A pinion drives a robot's torch spindle, and its backlash has to be set after assembly, from outside. Your part holds the pinion shaft's front bearing and does the setting: it must shift the shaft at least 0.1 mm either way along the line between the gear centres, then stay put.

Measure from the bearing's rear face. The bearing is 22 × 7 mm, from 0 to 7, and its outer ring is fixed in your part with retaining compound. The pinion's hub, 14.6 across, follows from 7 to 23, and its teeth start there. The housing has a 26 H7 bore from 0 to 20; its axis lies 0.5 mm from the shaft's, square to the line of centres. An M4 screw enters radially at 11.5, through a housing slot that lets it swing about 15° each way.

The bearing load peaks at 350 N. The part lives in grease. 1,200 a year.

Turning an off-centre bore is the simplest way to move a shaft by hundredths. The bush is 25.98 mm outside, to turn freely in the 26 mm housing, with its bore 0.5 mm off centre. That offset stands square to the line of gear centres, where a swing moves the shaft most evenly: 0.5 × sin 15° = 0.13 mm each way.

The wall beside the bearing is only 1.5 mm at its thinnest, (25.98 − 22.02) / 2 − 0.5, so the part is C45 steel. It is turned in two chuckings, then bored off centre and tapped on the mill.

The bearing seat is 22.02 mm and 7 deep. Behind it a 15.6 mm bore clears the pinion's hub by 0.5 mm all round. At 16 mm long, the bush stops 7 mm short of the teeth. One M4 thread serves twice: its screw is the lever for setting, and then the clamp.

The part in OpenSCAD (millimetres):

```openscad
// Eccentric bush. The bearing's rear face lies at z = 124, and z rises toward the pinion's teeth.

$fn = 180;
eps = 0.01;

WRIST_OFFSET = 30;  // torch spindle's axis beside the wrist's pivot
SPINDLE = [0, WRIST_OFFSET];  // torch spindle's axis, seen along it
LEAD_IN = 0.6;
RING_PLAY = 0.02;

BEARING_D = 22;
BEARING_W = 7;
BEARING_SEAT = BEARING_D + RING_PLAY;
MODULE = 1;
PINION_TEETH = 18;
SPINDLE_TEETH = 76;
MESH_SET = 0.04;
ECCENTRIC = 0.5;
TRANSFER = [sqrt(pow(MODULE * (PINION_TEETH + SPINDLE_TEETH) / 2 - MESH_SET, 2) - pow(WRIST_OFFSET, 2)), 0];
MESH = bearing_to(SPINDLE, TRANSFER);
BUSH_D = 26;
BUSH_END = 140;
BUSH_SCREW_X = 135.5;
TRANSFER_BEARING_X = 124;
BUSH_LENGTH = BUSH_END - TRANSFER_BEARING_X;
HUB_WAY_D = 15.6;
CLAMP_THREAD_D = 4;
CLAMP_THREAD_DEPTH = 7;

BUSH_BORE = polar(-ECCENTRIC, MESH + 90);

function polar(r, angle) = [r * cos(angle), r * sin(angle)];

function bearing_to(start, end) = atan2(end[1] - start[1], end[0] - start[0]);

module blank() {
    r = (BUSH_D - 0.02) / 2;
    rotate_extrude()
        polygon([
            [0, 0],
            [(BUSH_D - 1) / 2, 0],
            [r, 0.5],
            [r, BUSH_LENGTH],
            [0, BUSH_LENGTH]
        ]);
}

module hub_way() {
    translate([0, 0, -eps])
        cylinder(d = HUB_WAY_D, h = BUSH_LENGTH + 0.5 + eps);
}

// Round seat with a lead-in
module bearing_seat() {
    r = BEARING_SEAT / 2;
    rotate_extrude()
        polygon([
            [0, -eps],
            [r + LEAD_IN + eps, -eps],
            [r, LEAD_IN],
            [r, BEARING_W],
            [0, BEARING_W]
        ]);
}

module clamp_thread() {
    translate([BUSH_D / 2 - CLAMP_THREAD_DEPTH, 0, BUSH_SCREW_X - TRANSFER_BEARING_X])
        rotate([0, 90, 0])
            cylinder(d = CLAMP_THREAD_D, h = CLAMP_THREAD_DEPTH + eps);
}

translate([0, 0, TRANSFER_BEARING_X])
    difference() {
        blank();
        translate(BUSH_BORE) {
            hub_way();
            bearing_seat();
        }
        clamp_thread();
    }
```
